This is the surface on which a carton drop tester lands its cartons: up to 80 kg from 1.63 m, on a face, an edge or a corner. It is carried by a welded steel frame, 1400 mm wide and 1200 mm deep, of 20 mm high flat bars lying on a concrete floor: 40 mm rails along front and rear, eight 40 mm ribs at 194.3 mm pitch, and an 80 mm bar on the centreline. From the plate's centre, a column foot stands at the rear on four M16 bolts at x ±97.1, y 450 and 500 mm, which reach on into two ribs, and a cover strip is held by two M5 screws at x ±50, y 306 mm. Sixty are needed a year, for dry indoor use.

The blow is 80 x 9.81 x 1.63 = 1280 J, and the plate's task is to pass it to the bars and the floor. I use 10 mm S235 plate, cut to the frame's full 1400 x 1200 mm. The widest unsupported strip between ribs is 194 - 40 = 154 mm, and the drop line has solid steel under it. At 132 kg the plate can still be slung and turned over for welding.

It is laser-cut, with 2 mm corner radii, and S235 welds without preheating at this thickness. All welds go underneath, so no bead stands on the landing face. The four column holes are threaded M16. Ten millimetres is short for that thread, so it runs on into the ribs, and plate and rib are tapped together after welding. The two M5 holes are tapped through; 10 mm is ample there.

CAD program (CadQuery, mm):

```python
"""Impact plate."""

import cadquery as cq

BASE_W = 1400
BASE_D = 1200
PLATE_T = 10
BAR_W = 40
RIBS = 8
RIB_PITCH = (BASE_W - BAR_W) / (RIBS - 1)
COL_Y = 300
FOOT_BOLTS = [(s * RIB_PITCH / 2, y) for s in (-1, 1) for y in (150, 200)]
STRIP_BOLTS = [(s * 50, 6) for s in (-1, 1)]

result = (
    cq.Workplane("XY")
    .box(BASE_W, BASE_D, PLATE_T, centered=(True, True, False))
    .translate((0, 0, -PLATE_T))
    .edges("|Z")
    .fillet(2)
    .copyWorkplane(cq.Workplane("XY"))
    .pushPoints([(x, COL_Y + y) for x, y in FOOT_BOLTS])
    .hole(16)
    .copyWorkplane(cq.Workplane("XY"))
    .pushPoints([(x, COL_Y + y) for x, y in STRIP_BOLTS])
    .hole(5)
)
```
